- Closes the rear of a robot's elbow housing, whose own rim carries the forearm's load, and holds the rear connector of the torch hose.
- Datum: the hose's axis on the housing's rear face; y left, z up.
- Housing outline: a band round circles (y, z, radius) (0, 0, 76.5), (−80, 7, 28), (−88, −83, 20), (0, −109, 10), (115, −68, 49).
- Housing threads: M4 at (0, 71), (78, 17), (147, −92), (−90, −95), (−101, −35), (−90, 26).
- At the bottom a solid sill fills y = −52 to 76, up to z = −98. A round hub meets the rear face at about z = −108, and rises to −102 further back. On the hub a stop stands 13 mm behind the rear face, at y = −80 to 0 and up to z = −63, so the lid has to be lifted over it.
- Connector: M32 thread on the datum, with a key on top, 4 mm wide, 2.5 high and 1.8 long; a nut clamps it.
- A motor ends 9 mm inside the rear face.
- The hose can twist by up to ±180° in work. Spatter, IP54. Opened to service the hose. 300 a year.

Flat sheet is enough, because the housing's own rim carries the forearm's load and the lid only seals and holds a connector. It is laser-cut from 5052 aluminium, deburred and painted.

The connector's key sets the thickness. It is 1.8 mm long, so 2 mm of sheet takes all of it and still lets the nut clamp. The 32.5 mm hole has a notch 4.3 mm wide at its top. The key bears there when the hose twists, and the nut doesn't have to hold the torque by friction.

The outline stays 0.5 mm inside the housing's edge, so a slightly small casting shows no overhang.

At the bottom the lid is cut away for the hub, up to z = −103. It still laps the sill by 5 mm, which gives the sealant a land there.

Six 4.5 mm holes take M4 button screws.

The part in CadQuery (millimetres):

```python
"""Elbow lid.

x is the brief's y, and y is its z plus 185, so the hose's axis lies at (0, 185). The outer face is at z = 0, and the housing's rear face at z = 2.
"""

import math
import cadquery as cq

ELBOW_OFFSET = 185
CLEAR = {3: 3.4, 4: 4.5, 5: 5.5, 6: 6.6, 8: 9, 10: 11}
NOSE_W, NOSE_H = 4, 2.5  # the key that keeps a bulkhead connector from turning
J4_MOTOR = (115, 117)
ELBOW_SECTION = ((0, ELBOW_OFFSET, 76.5), (-80, 192, 28), (-88, 102, 20), (0, 76, 10), (*J4_MOTOR, 49))
HOSE_THREAD = 32
ELBOW_LID_T = 2
ELBOW_LID_SCREWS = ((0, 256), (78, 202), (147, 93), (-90, 90), (-101, 150), (-90, 211))
ELBOW_SILL, SILL_LAP = (-52, 76, 87), 5  # the J3 hub rises into the rear face: x from, x to, y


def polar(r, degrees):
    return r * math.cos(math.radians(degrees)), r * math.sin(math.radians(degrees))


def oblong(u0, u1, v0, v1):
    return cq.Workplane("XY").moveTo((u0 + u1) / 2, (v0 + v1) / 2).rect(u1 - u0, v1 - v0).extrude(ELBOW_LID_T)


def hull(circles, inset=0.0):
    """The outline inside a band laid anticlockwise round circles (u, v, radius)."""
    pairs = list(zip(circles, circles[1:] + circles[:1]))
    normals = [
        math.degrees(math.atan2(b[1] - a[1], b[0] - a[0]) - math.acos((a[2] - b[2]) / math.dist(a[:2], b[:2])))
        for a, b in pairs
    ]

    def on(c, angle):
        du, dv = polar(c[2] - inset, angle)
        return c[0] + du, c[1] + dv

    wire = cq.Workplane("XY").moveTo(*on(circles[0], normals[-1]))
    for k, (a, b) in enumerate(pairs):
        start, end = normals[k - 1], normals[k]
        wire = wire.threePointArc(on(a, start + (end - start) % 360 / 2), on(a, end)).lineTo(*on(b, end))
    return wire.close()


def nose_notch(u, v, thread):
    """Takes the key of a bulkhead connector."""
    return oblong(u - NOSE_W / 2 - 0.15, u + NOSE_W / 2 + 0.15, v, v + thread / 2 + NOSE_H + 0.5)


sill = oblong(ELBOW_SILL[0] + 2, ELBOW_SILL[1] - 2, 40, ELBOW_SILL[2] - SILL_LAP).edges("|Z").fillet(2)

result = (
    hull(ELBOW_SECTION, 0.5)
    .extrude(ELBOW_LID_T)
    .cut(sill)
    .faces(">Z")
    .workplane(origin=(0, 0, 0))
    .pushPoints(ELBOW_LID_SCREWS)
    .hole(CLEAR[4])
    .faces(">Z")
    .workplane(origin=(0, 0, 0))
    .pushPoints([(0, ELBOW_OFFSET)])
    .hole(HOSE_THREAD + 0.5)
    .cut(nose_notch(0, ELBOW_OFFSET, HOSE_THREAD))
)
```
